Moving member of the ram that tilts a subsea wrist, from piston to rod end.

- Datum: the barrel's anchor pin. The 50 mm bore has its floor at 21 mm, and the gland's inner end is at 166.5 mm.
- Stroke 128.5 mm. Shut, the rod eye's flat base stands at 204.5 mm; its thread is M18 x 1.5, 14 mm deep. The eye's pin is 27.5 mm beyond its base.
- The gland seals and guides a 25 mm rod. It is a closed ring and has to go on from the eye's end.
- Oil enters at the floor and beside the gland, and must not be shut off at either end of the stroke.
- 207 bar gives 40.6 kN of push and 30.5 of pull; a safety valve limits the push to 51 kN.
- The rod is bared to seawater on each stroke. Its eye is of titanium and carries a zinc anode.
- 60 a year.

The gland's end, the floor and the stroke leave 166.5 - 21 - 128.5 = 17 mm for the piston. That holds one seal groove between two wear-band grooves. I turn piston and rod in one piece, so no joint between them can loosen or leak.

From the piston's front the rod runs 166.5 mm to a shoulder, then ends in a 13 mm stud. The shoulder bears on about 218 mm²: 187 MPa on a full push and 234 at the safety valve's limit. Annealed 316, at 205 MPa yield, would give way. 17-4 PH in condition H1150 has 725. Even counted as a bare 25 mm rod over the full 360.5 mm between pins, it buckles only near 245 kN by Johnson's formula; it is too stocky for Euler's.

The rod is ground and hard-chromed against wear. Chrome is finely cracked and does not keep the sea from the steel; the zinc anode on the eye guards that, through the metal contact at the shoulder. The piston touches the floor only with its rim and the gland only with a raised hub, so oil can always get behind it. Two holes take a pin spanner.

The model, in CadQuery:

```python
"""Pitch rod. Z runs toward the eye from the piston's front, which is 38 mm from the barrel's anchor pin when the ram is shut."""

import cadquery as cq

LEFT, RIGHT = -1, 1
SIDES = (LEFT, RIGHT)
ROD_PLAY = 0.08
PISTON = 17
PISTON_RIM = 3
PISTON_DISH = 0.8
STUD_RELIEF = (3, 2.2)
SHOULDER_BREAK, WHEEL_RELIEF = 0.2, (2, 0.8)  # a rod's shoulder keeps its whole face, and seals go over it on a fitting sleeve
EYE_BASE = 27.5
PISTON_SEAL_GROOVE, WEAR_GROOVES = (6.2, 10.4, -4.8), [(1.5, 4.7, -3), (11.9, 15.1, -3)]

BORE, ROD, STUD, ENGAGED = 50, 25, 18, 13
HUB = ROD + 8
CAP_FLOOR = 21
SHUT = 232


def stud(d, shoulder, end):
    """The outline of a fine-threaded end, from the root of its relief to its tip."""
    runout, root = shoulder + STUD_RELIEF[0], d - STUD_RELIEF[1]
    return [(root, shoulder), (root, runout), (d, runout), (d, end - 1.2), (d - 2.4, end), (0, end)]


shoulder = SHUT - EYE_BASE - CAP_FLOOR - PISTON
d, rim, dish = ROD - ROD_PLAY, BORE - 0.5, BORE - 2 * PISTON_RIM
neck = d - WHEEL_RELIEF[1]

# (diameter, z)
profile = [
    (0, PISTON_DISH - PISTON),
    (dish, PISTON_DISH - PISTON),
    (dish + 2 * PISTON_DISH, -PISTON),
    (rim - 1, -PISTON),
    (rim, 0.5 - PISTON),
    (rim, -0.6),
    (HUB, 0),
    (neck, 0),
    (neck, WHEEL_RELIEF[0]),
    (d, WHEEL_RELIEF[0]),
    (d, shoulder - SHOULDER_BREAK),
    (d - 2 * SHOULDER_BREAK, shoulder),
    *stud(STUD, shoulder, shoulder + ENGAGED),
]
bar = (
    cq.Workplane("XZ")
    .polyline([(diameter / 2, z) for diameter, z in profile])
    .close()
    .revolve(360, (0, 0), (0, 1))
)

for start, end, depth in (PISTON_SEAL_GROOVE, *WEAR_GROOVES):
    groove = (
        cq.Workplane("XY", origin=(0, 0, start - PISTON))
        .circle(BORE / 2)
        .circle((BORE + depth) / 2)
        .extrude(end - start)
    )
    bar = bar.cut(groove)

# a pin spanner holds it while the eye is tightened
holes = (
    cq.Workplane("XY", origin=(0, 0, -PISTON))
    .pushPoints([(0, side * 17) for side in SIDES])
    .circle(4 / 2)
    .extrude(5)
)

result = bar.cut(holes)
```
